This is the underside of a walking toy puppy. It carries the drive, cells and electrics. Datum: middle plane x = 0, y rearward, floor z = 0, in mm.

- Gearbox: 20.6 wide, front at y −16.5; underside at z 44.6 as far back as y 12.3, at z 53 over the cell bay from there to y 24, then rising to z 56.5 behind y 31.
- Three AA cells lengthwise at 14.8 pitch, on contact plates 12 × 12 × 0.3 backed at y 15 and 70.6. A reversed cell must not connect.
- Cell door: hooks at x ±9.5, screw at (0, 76). It passes on 230 N in a drop.
- Front hubs, 9.4 across, circle at radius 2.5 about (y 1, z 56). Rear hubs, 8.3 across, turn at (58, 61).
- Side links swing the rear legs; their outer faces run at x ±18.2. The rear hubs stand on carriers with discs 14 across, outer faces at x ±20.4.
- Upper body: meets it near z 61, rising to the chest; four screws from below at (±21.8, −15.5) and (±9.5, 76).
- Circuit board: underside at z 42.6, screws at (±16, −1).
- Switch slider: 5.4 × 5, moves 2 along x about (3, −0.1).
- Tail stem: 9 wide, underside at z 56.5, passes through the rear wall.
- Legs swing past at x ±28.7.
- 200,000 a year; tools without side slides.

One part has to locate drive, cells and electrics, so I mould it in ABS and draw it downward. The cell bay, screw wells and door seat then all open along the draw. The outer wall is 1.3 mm.

The bay is 44.6 mm wide and 55.6 mm long. Its contacts slide up behind lands 2 mm high. At a plus contact the lands stand 6.2 mm apart, which admits the pip of a cell but not its flat end.

Two ribs, at y −11 and y 38, cradle the gearbox at its lowest and its highest level, and a front rib stops it. The hip openings run out to the seam, so the finished drive drops in, and they lean 3° where the tool's halves shut on each other.

The front screw wells break through the curved flank. An arched mouth there leaves a 0.5 mm land instead of a feather edge. Webs tie the rear wells to the bay, and two fences keep loose wires away from the moving links.

CAD program (build123d, mm):

```python
"""Lower body."""

import functools
import math
from build123d import *

WALL, RIB = 1.3, 1.2
DRAFT, LEAD_IN = 0.6, 0.3
SHUT = 3
CORNER, ROOT = WALL / 2, 0.4  # radii inside the walls' corners and at the ribs' roots
LEAN = math.tan(math.radians(1))  # draft of the sculpted skins
OVERRUN = math.radians(108)  # from a skin's crest to its untrimmed edge
PILOT = 1.9
CLEAR = 2.6
WELL = 5
BOSS = 4.8
SCREW_SEAT = 2.5
SEAM = 61
RUMP = 88
SEAM_CAMBER = (2, -0.095, 0.00084)  # the seam rises toward the chest: its height over SEAM at y = 0, its slope and its bend
BODY = ((-28, 11, 8, 2.4, 11, 2.2), (-24.5, 22, 18.5, 2.4, 21.5, 2.4), (-16, 27, 30, 2.4, 25.7, 3.1), (-5, 28, 35.5, 2.6, 27.7, 4.4), (8, 28, 35.7, 2.7, 27.3, 5.2), (20, 28, 29.6, 2.8, 26.4, 5.5),
        (32, 28, 29.2, 2.9, 25.8, 5.5), (45, 28, 32.6, 3, 25.4, 5.5), (59, 28, 32.7, 3.1, 25.3, 5.5), (73, 28, 28.5, 3.1, 25.5, 5), (84, 23, 19, 2.8, 20, 4), (RUMP, 11, 9, 2.5, 9, 3))
BELLY = tuple((y, 0, half, depth, n) for y, half, _, _, depth, n in BODY)
BODY_SCREWS = tuple((side * x, y, z, deep) for x, y, z, deep in ((21.8, -15.5, 64, 9), (9.5, 76, 69, 12)) for side in (1, -1))  # x, y, joint, pilot's depth
MOUTH_WIDE, MOUTH_RISE, MOUTH_TOP, MOUTH_WAY = 5.2, 6, 52.4, -33  # the arch in which a front well opens through the flank, and the way it faces
FRONT_HIP, REAR_HIP = (1, 56), (58, SEAM)
KEY_D = 8
TAIL_STEM_WIDE = 9
TAIL_STEM_HIGH = 9
TAIL_SADDLE_Y = 76.3
THROW = 2.5
CASE_X = 10.3
CASE_LOW = 44.6
CASE_REAR_LOW = 56.5
CASE_FRONT = -16.5
BEARING_X = 12.8
DISC = 3
PLATE = 2
REAR_DISC = 14
FRONT_HUB = 9.4
RUN = 0.2
DISC_X = BEARING_X + RUN
LINK_X = DISC_X + DISC + RUN
CARRIER_X = LINK_X + PLATE + RUN
CELL_PITCH = 14.8
DOOR_Z, BAY_ROOF, BAY_X, BAY_FRONT, BAY_REAR, BAY_WALL = 36.8, 51.8, 22.3, 15, 70.6, 1.2
BAY_TOP, CELL_Z = BAY_ROOF + BAY_WALL, (DOOR_Z + BAY_ROOF) / 2
HOOK_X, HOOK_WIDE, HOOK_Y, HOOK_Z, HOOK_THICK, HOOK_LAP = 9.5, 13, 9.5, 37, 1.5, 2
DOOR_SCREW_Y, DOOR_SCREW_Z, DOOR_SCREW_LONG, DOOR_BOSS_TOP = 76, 37, 14, 39
WAIST_LONG = 8
WAIST_ROOM = 3.4
STRIP = 0.3
CONTACT_WIDE = 12
CONTACT_HIGH = 12
CONTACT_SLOT = 0.6
STRAP = 3
LAND_HIGH = 2
PLUS_GAP = 6.2
MINUS_GAP = 10
TAG_OFF = -2.3
TAG_WIDE = 3
BOARD_Z = 42.6
BOARD_SCREWS = ((16, -1), (-16, -1))
FENCE_X, FENCE_Y, FENCE_TOP = 19.6, (18, 42), 66
SWITCH_X = 3
SWITCH_TRAVEL = 2
SLIDER_Y = -0.1
SLIDER_SIZE = (5.4, 5)
SLIDER_LOW = 33.4
SLIDER_BED = 38.2
RECESS_X, RECESS_Y = (-3, 12), (-8, 4.1)


def polar(centre, length, angle):
    return centre[0] + length * math.cos(math.radians(angle)), centre[1] + length * math.sin(math.radians(angle))


DOWN = Plane((0, 0, SEAM), (-1, 0, 0), (0, 0, -1))


def steered(rows, t):
    """The row at t (0 to 1) on the smooth curve that the rows steer. The first and the last row only lead in and out."""
    spans = len(rows) - 3
    k = min(int(t * spans), spans - 1)
    u = t * spans - k
    a, b, c, d = (1 - u) ** 3, 3 * u**3 - 6 * u * u + 4, -3 * u**3 + 3 * u * u + 3 * u + 1, u**3
    return [(a * p + b * q + c * r + d * s) / 6 for p, q, r, s in zip(*rows[k:k + 4])]


def spot(rows, t, angle):
    """The point (across, along, height) of a form, t along its rows and at an angle from its crest. Both ends close round, and all sides lean in by the draft."""
    tip = lambda row, k: (row[0], row[1], k * row[2], k * row[3], row[4])
    along, middle, half, height, n = steered((tip(rows[0], -1), tip(rows[0], 0), *rows, tip(rows[-1], 0), tip(rows[-1], -1)), t)
    full = (abs(math.sin(angle)) ** n + abs(math.cos(angle)) ** n) ** (-1 / n)
    across, up = half * full * math.sin(angle), height * full * math.cos(angle)
    centre, reach = (rows[-1][0] + rows[0][0]) / 2, (rows[-1][0] - rows[0][0]) / 2
    return middle + across * (1 - LEAN * up / max(r[2] for r in rows)), along - (along - centre) * LEAN * up / reach, up


def relief(strokes):
    """How far strokes raise a skin at a point. A stroke is the width of its soft edge, and its stations (x, y, z, half width, height)."""
    lead = lambda a, b: tuple(2 * p - q for p, q in zip(a, b))
    dabs = [(edge, marks, [steered((lead(*marks[:2]), *marks, lead(*marks[:-3:-1])), k / (12 * len(marks))) for k in range(12 * len(marks) + 1)]) for edge, *marks in strokes]

    def rise(point, normal):
        up, down = 0, 0
        for edge, marks, path in dabs:
            if any(math.dist(point, m[:3]) < m[3] + 5 for m in marks):
                for x, y, z, half, height in path:
                    dx, dy, dz = x - point[0], y - point[1], z - point[2]
                    aside = dx * dx + dy * dy + dz * dz - (dx * normal[0] + dy * normal[1] + dz * normal[2]) ** 2
                    if aside < half * half:
                        q = min((half - math.sqrt(abs(aside))) / edge, 1)
                        up, down = max(up, height * q * q * (3 - 2 * q)), min(down, height * q * q * (3 - 2 * q))
        return up + down

    return rise


def skin(rows, at, inset=0.0, strokes=(), fine=(48, 48), camber=(0, 0, 0)):
    """One smooth face lofted over a form, inset from it and with its relief. It runs on past the parting plane, at."""
    frame, rise, grid, ribs = list(zip(at.origin, at.x_dir, at.y_dir, at.z_dir)), relief(strokes), [], []
    for i in range(fine[0]):
        grid.append([])
        for j in range(fine[1]):
            u, v = 2 * i / (fine[0] - 1) - 1, 2 * j / (fine[1] - 1) - 1
            out = math.hypot(u, v)
            side, crest = math.sin(out * OVERRUN) / out, math.cos(out * OVERRUN)
            across, along, up = spot(rows, 0.5 + math.asin(v * side) / math.pi, math.atan2(u * side, crest))
            up += camber[0] + camber[1] * along + camber[2] * along**2
            grid[i].append([o + x * across + y * along + z * up for o, x, y, z in frame])
    for i, row in enumerate(grid):
        points = []
        for j, point in enumerate(row):
            a = [q - p for p, q in zip(grid[max(i - 1, 0)][j], grid[min(i + 1, fine[0] - 1)][j])]
            b = [q - p for p, q in zip(row[max(j - 1, 0)], row[min(j + 1, fine[1] - 1)])]
            normal = [a[k - 2] * b[k - 1] - a[k - 1] * b[k - 2] for k in range(3)]
            normal = [n / math.hypot(*normal) for n in normal]
            lift = rise(point, normal) - inset
            points.append(Vector(*(p + n * lift for p, n in zip(point, normal))))
        ribs.append(Wire([Edge.make_spline(points, parameters=list(range(fine[1])))]))
    return Shell.make_loft(ribs).face()


def under(face, stock):
    """The part of stock that lies under a skin."""
    return min(stock.split(face, Keep.ALL), key=lambda s: s.volume)


def peg(d, tip, root, draft=DRAFT):
    """A round boss or core pin, d across at its tip, that grows by the draft toward its root."""
    way = Vector(root) - Vector(tip)
    at = Plane(tip, z_dir=way)
    return Solid.make_cone(d / 2, d / 2 + way.length * math.tan(math.radians(draft)), way.length, at) if draft else Solid.make_cylinder(d / 2, way.length, at)


def bore(d, a, b):
    return peg(d, a, b, 0)


def lead_in(d, mouth, end):
    """The chamfer at the mouth of a hole."""
    return Solid.make_cone(d / 2 + LEAD_IN, d / 2 - LEAD_IN, 2 * LEAD_IN, Plane(mouth, z_dir=Vector(end) - Vector(mouth)))


def socket(d, mouth, end, draft=DRAFT):
    """A cored hole with a lead-in, d across at its end."""
    return peg(d, end, mouth, draft).fuse(lead_in(d + 2 * math.dist(mouth, end) * math.tan(math.radians(draft)), mouth, end))


def pilot(mouth, end):
    """The hole in which a tapping screw cuts its thread. It narrows by the draft."""
    return socket(PILOT - 2 * math.dist(mouth, end) * math.tan(math.radians(DRAFT)), mouth, end)


def block(x, y, z, root=None, draft=DRAFT):
    """A box over three spans. With root ("+Z", "-X", ...) it is a rib or pocket that grows by the draft toward that side."""
    spans = [sorted(span) for span in (x, y, z)]
    if not root:
        return Solid.make_box(*(hi - lo for lo, hi in spans), Plane([lo for lo, _ in spans]))
    k, wires = "XYZ".index(root[1]), []
    grow = (spans[k][1] - spans[k][0]) * math.tan(math.radians(draft))
    for level, by in zip(spans[k][::1 if root[0] == "+" else -1], (0, grow)):
        (a, b), (c, d) = spans[k - 2], spans[k - 1]
        corners = [(level, u, v) for u, v in ((a - by, c - by), (b + by, c - by), (b + by, d + by), (a - by, d + by))]
        wires.append(Wire.make_polygon([[p[(i - k) % 3] for i in range(3)] for p in corners]))
    return Solid.make_loft(wires, ruled=True)


def about(middle, size):
    return middle - size / 2, middle + size / 2


def notch(d, a, b, reach):
    """A round-bottomed notch on a level axis from a to b, open by reach up or down. Its sides lean apart toward the opening."""
    way, foot = Vector(b) - Vector(a), polar((0, 0), d / 2, 90 + SHUT)
    top = (abs(reach), foot[1] + (abs(reach) - foot[0]) * math.tan(math.radians(SHUT)))
    with BuildPart() as gap:
        with BuildSketch(Plane(a, (0, 0, reach), way)):
            with BuildLine():
                ThreePointArc(foot, (-d / 2, 0), (foot[0], -foot[1]))
                Polyline(foot, top, (top[0], -top[1]), (foot[0], -foot[1]))
            make_face()
        extrude(amount=way.length)
    return gap.part.solid()


def put(*solids):
    add(list(solids))


def cut(*solids):
    add(list(solids), mode=Mode.SUBTRACT)


def stand(*solids, radius=ROOT, where=lambda edge: True):
    """Stands ribs, bosses or walls in a shell's room, and rounds their roots."""
    cut(*solids)
    fillet(edges(Select.NEW).filter_by(where), radius)


def over_camber(camber, lift, at=Plane.XY):
    """All that lies over a curved parting, lifted by so much."""
    height, slope, bend = camber
    front, rear = -70, 130
    with BuildPart() as stock:
        with BuildSketch(Plane(at.origin, at.y_dir, at.x_dir)):
            with BuildLine():
                curve = Bezier(*(((a + b) / 2, height + lift + slope * (a + b) / 2 + bend * a * b) for a, b in ((front, front), (front, rear), (rear, rear))))
                Polyline(curve @ 1, (rear, 80), (front, 80), curve @ 0)
            make_face()
        extrude(amount=70, both=True)
    return stock.part.solid()


def seam_side(at, lift=0.0):
    """All that lies on one side of the body's seam."""
    return over_camber([v * at.z_dir.Z for v in SEAM_CAMBER], lift, at)


def body_form(rows, at, inset=0.0, strokes=(), fine=(48, 48), past=0.0):
    return under(skin(rows, at, inset, strokes, fine, [v * at.z_dir.Z for v in SEAM_CAMBER]), seam_side(at, -past))


def body_openings(reach):
    # Where hips and tail pass the wall, open by reach toward the seam
    front = FRONT_HUB + 2 * THROW + 1.6
    hips = [hole for side in (1, -1) for hole in (notch(front, (side * 22, *FRONT_HIP), (side * 31, *FRONT_HIP), 10 if reach > 0 else -1),
                                                  notch(KEY_D + 1.4, (side * 22, *REAR_HIP), (side * 31, *REAR_HIP), reach))]
    floor = SEAM - math.copysign(TAIL_STEM_HIGH / 2 + 0.15, reach)
    return [*hips, block(about(0, TAIL_STEM_WIDE + 0.2), (TAIL_SADDLE_Y - 2, RUMP + 2), (floor, SEAM + reach), "+Z" if reach > 0 else "-Z", SHUT)]


def bay(grow=0.0):
    return block((-BAY_X - grow, BAY_X + grow), (BAY_FRONT - grow, BAY_REAR + grow), (30, BAY_ROOF + grow), "-Z")


def bay_corners(solid, radius):
    """The cell bay with its roof and its corners rounded."""
    return solid.fillet(radius, solid.edges().filter_by_position(Axis.Z, DOOR_Z, SEAM))


def wells(grow=0.0):
    return [peg(WELL + 2 * grow, (x, y, z - SCREW_SEAT + grow), (x, y, 30)) for x, y, z, _ in BODY_SCREWS]


def well_mouths():
    """The flank ends over each front well in a land of 0.5, not in a feather edge."""
    with BuildPart() as mouth:
        with BuildSketch(Plane((*BODY_SCREWS[0][:2], MOUTH_TOP - MOUTH_RISE), (0, 0, 1), (*polar((0, 0), 1, MOUTH_WAY), 0))):
            with BuildLine():
                foot = polar((0, MOUTH_WIDE / 2), 8, 180 - DRAFT)
                arch = EllipticalCenterArc((0, 0), MOUTH_RISE, MOUTH_WIDE / 2, start_angle=-90, arc_size=180)
                Polyline(arch @ 1, foot, (foot[0], -foot[1]), arch @ 0)
            make_face()
        extrude(amount=WELL)
    return [mouth.part, mouth.part.mirror(Plane.YZ)]


def door_seat(grow=0.0):
    return block((-30, 30), (BAY_FRONT - BAY_WALL - 0.4 - grow, 90), (30, DOOR_Z + grow))


def door_pocket(grow=0.0):
    return block((-4.1 - grow, 4.1 + grow), (BAY_REAR + BAY_WALL + 0.2 - grow, 83), (30, DOOR_BOSS_TOP + grow))


def door_axis(high):
    """A point on the door's screw, so high over its head."""
    return 0, DOOR_SCREW_Y, DOOR_SCREW_Z + high


def slider_recess(grow=0.0):
    return block(*((low - grow, high + grow) for low, high in (RECESS_X, RECESS_Y)), (30, SLIDER_BED - WALL + grow))


def switch_guard(inset=0.0):
    with BuildPart() as guard:
        add(block((-9.4 + inset, -3.6 - inset), about(SLIDER_Y, 7 - 2 * inset), (SLIDER_LOW - 0.4 + inset, 40), "+Z"))
        fillet(guard.faces().sort_by(Axis.Z)[0].edges(), 1.5 - inset)
    return guard.part


BAY_END = {1: BAY_FRONT, -1: BAY_REAR}  # by end: 1 is the front
CELLS = ((-CELL_PITCH, 1), (0, -1), (CELL_PITCH, 1))  # x, and the end of the bay at which its plus pole lies


@functools.cache
def make_lower_body():
    with BuildPart() as room:
        add(body_form(BELLY, DOWN, WALL, fine=(64, 80), past=1))
        stand(bay_corners(bay(BAY_WALL), CORNER + BAY_WALL), radius=CORNER)
        cut(door_seat(WALL), door_pocket(2.1), slider_recess(WALL))
        stand(*(peg(WELL + 2 * RIB, (x, y, z), (x, y, 30)) for x, y, z, _ in BODY_SCREWS[:2]), where=lambda edge: edge.center().Z < SEAM)
        # The rear wells are tied to the bay by webs, and to the door's screw boss by the tail's inner saddle
        webs = [block(about(x, 6), (BAY_REAR + 0.5, y), (30, BAY_TOP - 0.5), "-Z") for x, y, z, _ in BODY_SCREWS[2:]]
        stand(*(peg(WELL + 2 * RIB, (x, y, z), (x, y, 30)) for x, y, z, _ in BODY_SCREWS[2:]), *webs, where=lambda edge: edge.bounding_box().size.Z > WELL + 1)
        stand(peg(BOSS + 0.8, door_axis(DOOR_SCREW_LONG + 2.2), door_axis(0)), block(about(0, 16), about(TAIL_SADDLE_Y, WALL), (35, SEAM), "-Z"))
        stand(*(peg(BOSS, (x, y, BOARD_Z), (x, y, 30)) for x, y in BOARD_SCREWS))
        # Flat seats for the door's hooks, and fences that keep the leads off the side links
        cut(*(block(about(side * HOOK_X, HOOK_WIDE + 0.2), (HOOK_Y - HOOK_LAP - 0.6, HOOK_Y + 1), (30, HOOK_Z - 0.05)) for side in (1, -1)))
        stand(*(block(about(side * FENCE_X, 1.1), FENCE_Y, (BAY_ROOF, FENCE_TOP), "-Z") for side in (1, -1)), where=lambda edge: edge.center().Z < BAY_TOP + 1)
        # Cradles and front stop of the gearbox, and stops of the rear carriers
        for y, bed, foot in ((-11, CASE_LOW, 30), (38, CASE_REAR_LOW, BAY_ROOF)):
            stand(block((-12.3, 12.3), about(y, RIB), (foot, bed + 2.7), "-Z") - block((-CASE_X - 0.12, CASE_X + 0.12), about(y, 3), (bed, bed + 4)))
        stand(block(about(0, RIB), (-32, CASE_FRONT - 0.15), (30, 51), "-Z"))
        for side in (1, -1):
            x = side * (CARRIER_X + PLATE + 0.95)
            stop = block(about(x, RIB), about(REAR_HIP[0], REAR_DISC), (BAY_ROOF, SEAM), "-Z") - notch(KEY_D + 1, (x - 2, *REAR_HIP), (x + 2, *REAR_HIP), 2)
            stand(stop, *(block((x, side * 30), about(y, RIB), (35, SEAM - 2.4), "-Z") for y in about(REAR_HIP[0], KEY_D + 3.4)))
    with BuildPart() as pocket:
        add(bay_corners(block((-BAY_X, BAY_X), (BAY_FRONT + LAND_HIGH, BAY_REAR - LAND_HIGH), (30, BAY_ROOF), "-Z"), CORNER))
        # Each contact slides up behind the lands, and only its button or its coil shows between them
        top = CELL_Z + CONTACT_HIGH / 2
        for end, y in BAY_END.items():
            for x, plus in CELLS:
                add(block(about(x, CONTACT_WIDE + 1), (y, y + end * STRIP), (30, top), "-Z") & block(about(x, CONTACT_WIDE - 0.06), (0, 80), (0, 60)))
                add(block(about(x, CONTACT_WIDE - 1.6), (y + end * 0.2, y + end * CONTACT_SLOT), (30, top), "-Z"))
                add(block(about(x, PLUS_GAP if plus == end else MINUS_GAP), (y + end * 0.3, y + end * 3), (30, top), "-Z"))
            # The land between a bridge's two plates is tied to the wall above their strap, and ends just below it
            bridge = about(-end * CELL_PITCH / 2, CELL_PITCH)
            add(block(bridge, (y, y + end * CONTACT_SLOT), (30, CELL_Z + STRAP / 2 + 0.1), "-Z"))
            add(block(bridge, (y + end * 0.3, y + end * 3), (30, CELL_Z - STRAP / 2 - 0.5), "-Z"))
            add(block(about(end * (CELL_PITCH + TAG_OFF), TAG_WIDE + 0.4), (y, y + end * 0.8), (top - 0.5, BAY_TOP + 0.1)))
    with BuildPart() as shell:
        add(body_form(BELLY, DOWN, fine=(72, 96)))
        put(block(about(0, 2 * (BAY_X + BAY_WALL)), (BAY_FRONT - BAY_WALL, BAY_REAR + BAY_WALL), (DOOR_Z - 1, 45), "+Z"), switch_guard())
        cut(door_seat())
        cut(room.part)
        put(*(peg(WELL + 2 * RIB, (x, y, z), (x, y, SEAM - 2)) for x, y, z, _ in BODY_SCREWS[2:]))
        cut(pocket.part, door_pocket(), slider_recess(), switch_guard(1.1), *wells(), *well_mouths(), *body_openings(3))
        cut(block(about(SWITCH_X, SLIDER_SIZE[0] + SWITCH_TRAVEL + 0.7), about(SLIDER_Y, SLIDER_SIZE[1] + 0.3), (30, 40)))
        cut(*(block(about(side * HOOK_X, HOOK_WIDE + 0.4), (HOOK_Y - 0.15, BAY_FRONT - BAY_WALL - 0.1), (30, HOOK_Z + HOOK_THICK)) for side in (1, -1)))
        cut(*(bore(CLEAR, (x, y, z), (x, y, z - 3)) for x, y, z, _ in BODY_SCREWS))
        # The door's screw, once undone, draws its thread back into this plain hole
        cut(socket(WAIST_ROOM, door_axis(DOOR_BOSS_TOP - DOOR_SCREW_Z), door_axis(WAIST_LONG + 0.3)), pilot(door_axis(WAIST_LONG + 0.3), door_axis(DOOR_SCREW_LONG + 1)))
        cut(*(pilot((x, y, BOARD_Z), (x, y, BOARD_Z - 5.2)) for x, y in BOARD_SCREWS))
    return shell.part


result = make_lower_body()
```
